Each lift motor of a hovering survey drone sits at the end of a carbon arm, with its controller directly below it. One part must join motor, arm and controller.

Datum: where the motor's axis meets the arm's axis.
- Motor seat 18 mm above; four M4 screws on a 35 mm circle, at 45° to the arm. Phase wires come down 23.5 mm from the motor's axis, on the arm's side, through a 16 × 9 mm way.
- Arm: 25 mm tube ending 45 mm from the datum, with a screw hole underneath at 63 mm. Power wires come through it in a bush that needs a 16 mm hole.
- Controller: 45 × 76 mm, corners clipped, 21 mm high, standing on a cover plate 15 mm below the datum. The plate has M2.5 screws on 41 × 73 mm.
- Thrust 144 N and torque 4.2 N m at peak.
- Outdoors, dusty; 1,600 a year.

I make the mount a box round the controller, so the structure that carries the motor also shields the electronics. It is milled from 6061-T6 bar: the motor's seat comes out flat and parallel to the arm's bore, and thin walls are possible.

The box is 50 × 82 × 33 mm with 1.6 mm walls and a 2.5 mm deck under the motor. The pocket's corners are left solid as posts, which take the cover's M2.5 threads; that is where the controller's clipped corners fit. The deck has a central 16 mm vent and an 18 × 8 mm slot for the phase wires.

A round neck, 29 mm across and 38 mm long, takes the arm 34 mm deep in a 25.1 mm bore. At the arm's end the thrust's moment is 144 × 0.045 = 6.5 N m, and the motor's torque bends the neck sideways with 4.2 N m. Together they make √(6.5² + 4.2²) = 7.7 N m, only about 7 MPa in the neck. The 1.6 mm end wall that carries the neck is harder to judge and needs a load test. The tube is bonded in, and a single M3 screw below backs up the bond.

The part in CadQuery (millimetres):

```python
"""Motor mount. A box for the lift controller. Origin where the motor's axis meets the arm's; the neck points to -y."""

import cadquery as cq

GLUE = 0.1  # bond line
ARM = (25, 23)
MOUNT, MOUNT_TOP, MOUNT_BOTTOM, MOUNT_WALL, MOUNT_DECK = (50, 82, 7), 18, -15, 1.6, 2.5
NECK_D, NECK_L, NECK_SEAT, NECK_SCREW = 29, 38, 34, 16
MOUNT_SCREWS = (41, 73)
MOUNT_SLOT, MOUNT_VENT, NECK_BORE, MOUNT_POST = (18, 8, -24), 16, 16, 9.5  # phase wires' slot: length, width, y
LEAD_IN = 0.5
MOTOR_BOLTS = 35


def controller_corners(inset=0):
    x, y = MOUNT[0] / 2 - MOUNT_WALL - inset, MOUNT[1] / 2 - MOUNT_WALL - inset
    half = [(x - MOUNT_POST, -y), (x, MOUNT_POST - y), (x, y - MOUNT_POST), (x - MOUNT_POST, y)]
    return half + [(-u, v) for u, v in half[::-1]]


end = MOUNT[1] / 2
mount = (
    cq.Workplane("XY", origin=(0, 0, MOUNT_BOTTOM))
    .rect(*MOUNT[:2])
    .extrude(MOUNT_TOP - MOUNT_BOTTOM)
    .edges("|Z")
    .fillet(MOUNT[2])
)
neck = cq.Workplane("XZ", origin=(0, -end + 1, 0)).circle(NECK_D / 2).extrude(NECK_L + 1)
pocket = (
    cq.Workplane("XY", origin=(0, 0, MOUNT_BOTTOM - 1))
    .polyline(controller_corners())
    .close()
    .extrude(MOUNT_TOP - MOUNT_DECK - MOUNT_BOTTOM + 1)
    .edges("|Z")
    .fillet(6.5)
)
seat = cq.Workplane("XZ", origin=(0, -end - NECK_L, 0)).circle((ARM[0] + GLUE) / 2).extrude(-NECK_SEAT)
bore = cq.Workplane("XZ", origin=(0, -end - 10, 0)).circle(NECK_BORE / 2).extrude(-14)
mount = mount.union(neck).cut(pocket).cut(seat).cut(bore)

# The chamfer at the bore's mouth.
mount = mount.faces("<Y").edges(cq.selectors.RadiusNthSelector(0)).chamfer(LEAD_IN)

mount = (
    mount.faces(">Z")
    .workplane(origin=(0, 0, MOUNT_TOP))
    .polarArray(MOTOR_BOLTS / 2, 45, 360, 4)
    .circle(2.25)
    .pushPoints([(0, 0)])
    .circle(MOUNT_VENT / 2)
    .pushPoints([(0, MOUNT_SLOT[2])])
    .slot2D(*MOUNT_SLOT[:2])
    .cutBlind(-MOUNT_DECK - 1)
)
mount = (
    mount.faces("<Z")
    .workplane(origin=(0, 0, MOUNT_BOTTOM))
    .rarray(*MOUNT_SCREWS, 2, 2)
    .cboreHole(2.05, 2.5, 6.5, depth=9)
)
neck_screw = cq.Workplane("XY", origin=(0, -end - NECK_L + NECK_SCREW, 0)).circle(1.5).extrude(-20)

result = mount.cut(neck_screw)
```
